Three shafts enter our vacuum chamber through its floor: two swing shutters by 45°, one turns an indexing drive. Each needs a housing that guides the shaft and keeps air out at 2 × 10⁻⁷ mbar. That makes 60 a year, all alike.

The floor is 25 mm thick with 26 mm holes, and its top face is the datum. Below it, a nut that also carries the actuator has a one-inch thread (25.4 mm, 14 per inch), 20 mm deep. The shaft measures 5.96 mm. It runs in a pressed bronze bush, 10.03 mm outside and 45 mm long. We stock O-rings of 29.5 × 3 mm for the floor and 5.8 × 1.5 mm for shafts.

On the indexing shaft a gearbox stands on the housing. Its foot must be 14 mm above the floor, and two M4 screws, 30 mm apart, reach 6 mm below that foot.

The housing has to seal twice, against the floor and round a moving shaft. It is a hollow bolt turned from stainless 304, with a head 42 mm across and 14 mm high, the height the gearbox needs.

Under the head, a groove 2.3 mm deep squeezes the 3 mm O-ring by 23% when metal meets metal. Its inner edge is 29 mm across, so it lies outside the 26 mm hole. Two grooves of 8.4 mm bore inside the head squeeze the shaft's O-rings by about 19%. The bush sits below them in a 10 mm bore, on the air side, so its wear stays out of the vacuum.

The shank is 45 mm long and reaches 20 mm below the floor, the nut's full depth. Its thread is 22 mm long and starts 2 mm inside the floor, so the nut can pull tight. The M4 holes are 8.5 mm deep and leave 3.2 mm of metal above the floor seal's groove.

The model, in OpenSCAD:

```openscad
// Stem housing.

$fn = 96;

eps = 0.01;
BOLT_D = 25.4;
BOLT_L = 45;
BOLT_GROOVE = [29, 37, 2.3];
STEM_D = 6;
STEM_HEAD_H = 14;
STEM_SEAL_ZS = [4, 9];
STEM_BUSH_D = 10;
STEM_BUSH_L = 45;


module face_groove(groove) {
    inside = groove[0];
    outside = groove[1];
    depth = groove[2];
    translate([0, 0, -eps])
        linear_extrude(depth + eps)
            difference() {
                circle(d = outside);
                circle(d = inside);
            }
}

module shaft_seal_grooves(d, cord, zs, squeeze = 0.15) {
    for (z = zs)
        translate([0, 0, z - 0.65 * cord])
            cylinder(d = d + 2 * (1 - squeeze) * cord, h = 1.3 * cord);
}

// Head, O-ring groove and threaded shank of a one-inch feedthrough; its seat lies on z = 0.
module baseplate_bolt(d, height) {
    r = BOLT_D / 2;
    difference() {
        rotate_extrude()
            polygon([
                [0, -BOLT_L],
                [r - 1.2, -BOLT_L],
                [r, 1.2 - BOLT_L],
                [r, 0],
                [d / 2, 0],
                [d / 2, height - 0.5],
                [d / 2 - 0.5, height],
                [0, height]
            ]);
        face_groove(BOLT_GROOVE);
    }
}

// Rotary feedthrough with two O-rings on the stem.
module stem_housing() {
    difference() {
        baseplate_bolt(42, STEM_HEAD_H);
        translate([0, 0, -eps])
            cylinder(d = STEM_D + 0.6, h = STEM_HEAD_H + 2 * eps);
        translate([0, 0, -STEM_BUSH_L - eps])
            cylinder(d = STEM_BUSH_D, h = STEM_BUSH_L + eps);
        shaft_seal_grooves(STEM_D, 1.5, STEM_SEAL_ZS, 0.2);
        for (y = [-15, 15])
            translate([0, y, STEM_HEAD_H - 8.5])
                cylinder(d = 4, h = 8.5 + eps);
    }
}

stem_housing();
```
